The left arm of a nodding robot head is 12.5 mm thick and turns on a 5 mm pin that already stands in its bearing. To slip over the pin, the arm has a 10.5 mm eye with a 5.6 mm slot open to the back. Once it is on, this part must centre the pin in the eye and close the way out. The pin stands 6 mm out of the arm's outer face; so does a second 5 mm pin, a press-fitted stop peg, 20.7 mm above and 7.5 mm behind the first. Midway between them the arm has a 2.3 mm hole, 9 mm deep, for a 2.9 × 13 mm tapping screw. The bearing is 5 mm wide and begins 0.5 mm beyond the arm's inner face. The peg must be covered, yet be free for pliers when the part is off. A push on the screen's edge puts up to 120 N across the pin. No force may be needed that would pass through the bearing's balls. One per robot, 100 a year.

To centre the pin without force, the part slides on. A 12 mm long bush, 10.45 mm outside and 5.05 mm inside, fits between eye and pin with 0.05 mm of play at each. It bridges the slot, so the pin can't leave. Under 120 N the bore sees 120/(5 × 12) = 2 MPa on average. But the bearing's middle lies 9.5 mm from the bush's, and this lever adds 6 × 120 × 9.5/(5 × 12²) = 9.5 MPa at the bush's mouth. ABS, which yields at some 40 MPa, bears these 11.5 MPa too.

The piece is printed in ABS on its outer face. No print holds such fits, so the bush is milled outside and reamed in one set-up, which also keeps both surfaces concentric.

An 8.4 mm thick plate, 12 mm wide, joins the bush to the peg's place. Two blind 5.5 mm pockets, 6.4 mm deep, swallow the ends of both pins. One screw midway between them holds the plate, with its head in a recess 2.4 mm deep. With it out, the keeper slides off and the peg stands free.

CAD program (FreeCAD, mm):

```python
"""Pin keeper. Its bush slides over the pin on which the arm turns and centres it in the arm's eye, so no fitting force passes through the balls.
With it off, the stop peg stands out for pliers.
The origin lies on the first pin's axis, 37 mm inside the arm's outer face; X runs to the right, Y to the back and Z up"""

import FreeCAD as App
import Part
from FreeCAD import Vector
from math import acos, atan2, cos, dist, pi, radians, sin

X = Vector(1, 0, 0)
LEFT = Vector(-1, 0, 0)
RIGHT = X
CLEAR = {2: 2.4, 2.5: 2.9, 3: 3.4, 4: 4.5, 5: 5.5, 8: 8.5}
YOKE_OUT = 37
STOP_R = 22
STOP_ANGLE = 70
YOKE_PIN_D = 5
PIN_GRIP = 6
KEEPER_T = 8.4
KEEPER_BUSH = (10.45, 12)
KEEPER_BORE = 5.05


def seat(x, y, z, way):
    """A screw's place: its head stands toward way."""
    return Vector(x, y, z), way


STOP_AT = (STOP_R * cos(radians(STOP_ANGLE)), STOP_R * sin(radians(STOP_ANGLE)))
YOKE_PINS = [seat(-YOKE_OUT, *at, LEFT) for at in ((0, 0), STOP_AT)]
KEEPER_MOUTH = seat(KEEPER_BUSH[1] - YOKE_OUT, 0, 0, RIGHT)
KEEPER_SEAT = seat(-YOKE_OUT - PIN_GRIP, STOP_AT[0] / 2, STOP_AT[1] / 2, LEFT)


def rod(d, z0, z1, seats):
    """Cylinders from z0 to z1 at each place."""
    return [Part.makeCylinder(d / 2, z1 - z0, at + way * z0, way) for at, way in seats]


def holes(seats, d, depth):
    return rod(d, -depth, 0, seats)


def counterbores(seats, d, height):
    return rod(d, 0, height, seats)


def lead_ins(seats, d, size=0.6):
    return [Part.makeCone(d / 2, d / 2 + size, size, at - way * size, way) for at, way in seats]


def link(a, ra, b, rb, x):
    """Two circles and the tangents between them."""
    heading, spread = atan2(b[1] - a[1], b[0] - a[0]), acos((ra - rb) / dist(a, b))
    on_a, on_b = ([Vector(x, c[0] + r * cos(heading + t), c[1] + r * sin(heading + t)) for t in (spread, far, -spread)] for c, r, far in ((a, ra, pi), (b, rb, 0)))
    return Part.Face(Part.Wire([
        Part.Arc(*on_a).toShape(),
        Part.LineSegment(on_a[2], on_b[2]).toShape(),
        Part.Arc(*on_b[::-1]).toShape(),
        Part.LineSegment(on_b[0], on_a[0]).toShape(),
    ]))


def rim_of(shape, x):
    """The edges that lie in the flat end face at x."""
    return [e for e in shape.Edges if abs(e.CenterOfMass.x - x) < 0.01]


keeper = link((0, 0), 6, STOP_AT, 6, -YOKE_OUT - KEEPER_T).extrude(X * KEEPER_T)
keeper = keeper.makeChamfer(1, rim_of(keeper, -YOKE_OUT - KEEPER_T))
keeper = keeper.fuse(rod(KEEPER_BUSH[0], -KEEPER_BUSH[1], 0, [KEEPER_MOUTH])[0]).removeSplitter()
keeper = keeper.makeChamfer(0.5, rim_of(keeper, KEEPER_BUSH[1] - YOKE_OUT))
for tool in (
    holes([KEEPER_MOUTH], KEEPER_BORE, KEEPER_BUSH[1])
    + lead_ins([KEEPER_MOUTH], KEEPER_BORE, 0.4)
    + counterbores(YOKE_PINS, CLEAR[YOKE_PIN_D], PIN_GRIP + 0.4)
    + holes([KEEPER_SEAT], 3.3, PIN_GRIP)
    + counterbores([KEEPER_SEAT], 6.2, KEEPER_T)
):
    keeper = keeper.cut(tool)

result = keeper.removeSplitter()
Part.show(result)
```
